The tool drive of a robot's wrist enters by a belt pulley and leaves by a small gear on the same axis. Design the rotating piece that joins them, 12 a year. It drives a wheel of module 1 with 52 teeth and a 6 mm face, at 36 mm centre distance. Taking the wheel's inner face as zero, two ball bearings of 10 x 19 x 5 mm start at 10.5 and 23.5 mm. A pulley with a 10.02 mm bore and an M4 set screw covers 29 to 39 mm. At assembly the toothed end goes in first, through a bearing with a 25 mm bore. Peak torque is 1.9 N m, reversing, at up to 5,400 rpm; the teeth run in grease.

Centre distance and wheel call for 20 teeth of module 1. Their tip circle is 22 mm, which passes the 25 mm bore. A separate gear this small would have little metal left round a keyway, so I cut the teeth on the shaft itself.

The tooth force is 1.9 N m / 10 mm = 190 N, and over a 6 mm face the roots see about 100 MPa. Each pinion tooth meets 2.6 times as often as a wheel tooth, so I take 42CrMo4 and harden the teeth.

A 12.5 mm neck with a 0.6 mm bevel at its root joins the gear to the bearings and gives the first inner ring its shoulder. The teeth overhang, but at the journal's step the bending is only about 15 MPa.

The 10.01 mm journal is ground in one length for both bearings and the pulley. A flat 1 mm deep takes the pulley's set screw.

CAD program (FreeCAD, mm):

```python
"""Spur pinion. z runs along the shaft from the wrist's middle out to the pulley; the wheel's inner face, the brief's zero, is at z = 47.5."""

import math
import FreeCAD as App
import Part
from FreeCAD import Vector

TIGHT = 0.01
PULLEY_Y = (76.5, 86.5)
LOBE_Y = (-55, 63)
SPUR_MODULE = 1
SPUR_TEETH = (20, 52)
SPUR_W = 6
SPUR_BACKLASH = 0.08
GEAR_COVER_T = 10
Z = Vector(0, 0, 1)


def block(x0, x1, y0, y1, z0, z1):
    return Part.makeBox(x1 - x0, y1 - y0, z1 - z0, Vector(x0, y0, z0))


def spun(profile):
    """Revolves a list of (radius, z) about z."""
    points = [Vector(r, 0, z) for r, z in profile]
    return Part.Face(Part.makePolygon(points + points[:1])).revolve(Vector(0, 0, 0), Z, 360)


def gear(teeth, z):
    """Involute spur teeth, 20 degrees, one tooth on +x."""
    pitch, alpha = SPUR_MODULE * teeth / 2, math.radians(20)
    base, root, tip = pitch * math.cos(alpha), pitch - 1.25 * SPUR_MODULE, pitch + SPUR_MODULE

    def half(r):
        a = math.acos(min(base / r, 1))
        return (math.pi * SPUR_MODULE / 2 - SPUR_BACKLASH) / (2 * pitch) + math.tan(alpha) - alpha - math.tan(a) + a

    def polar(r, a):
        return Vector(r * math.cos(a), r * math.sin(a), z)

    edges = []
    step = 2 * math.pi / teeth
    for k in range(teeth):
        mid = k * step
        edges += [
            Part.Arc(*[polar(r, mid - half(r)) for r in (root, pitch, tip)]).toShape(),
            Part.LineSegment(polar(tip, mid - half(tip)), polar(tip, mid + half(tip))).toShape(),
            Part.Arc(*[polar(r, mid + half(r)) for r in (tip, pitch, root)]).toShape(),
            Part.LineSegment(polar(root, mid + half(root)), polar(root, mid + step - half(root))).toShape(),
        ]
    return Part.Face(Part.Wire(edges))


SHIM = 0.5  # between the wheel and the bearing behind it
GEAR_FLOOR = LOBE_Y[0] + SPUR_W + 2
SMALL_BEARING = (10, 19, 5)
TRUNNION_BEARING = (25, 37, 7)
GEAR_COVER_Y = LOBE_Y[0] - GEAR_COVER_T
INPUT_FLAT = 4
FLAT_Z = PULLEY_Y[0] + 0.5
TRUNNION_Z = -GEAR_COVER_Y - TRUNNION_BEARING[2]
SPUR_Z = (SHIM - GEAR_FLOOR, SHIM - GEAR_FLOOR + SPUR_W)
SPUR_JOURNAL = (SMALL_BEARING[0] + TIGHT, TRUNNION_Z, PULLEY_Y[1])


def spur_pinion_section():
    """The shaft beyond the teeth."""
    (d, start, end), collar = SPUR_JOURNAL, 6.25
    return [(0, SPUR_Z[1]), (collar + 0.6, SPUR_Z[1]), (collar, SPUR_Z[1] + 0.6), (collar, start),
            (d / 2, start), (d / 2, end - 0.4), (d / 2 - 0.4, end), (0, end)]


teeth = gear(SPUR_TEETH[0], SPUR_Z[0]).extrude(Z * SPUR_W)
pinion = teeth.fuse(spun(spur_pinion_section())).removeSplitter()
pinion = pinion.cut(block(INPUT_FLAT, 6, -6, 6, FLAT_Z, PULLEY_Y[1] + 1))

result = pinion
Part.show(result)
```
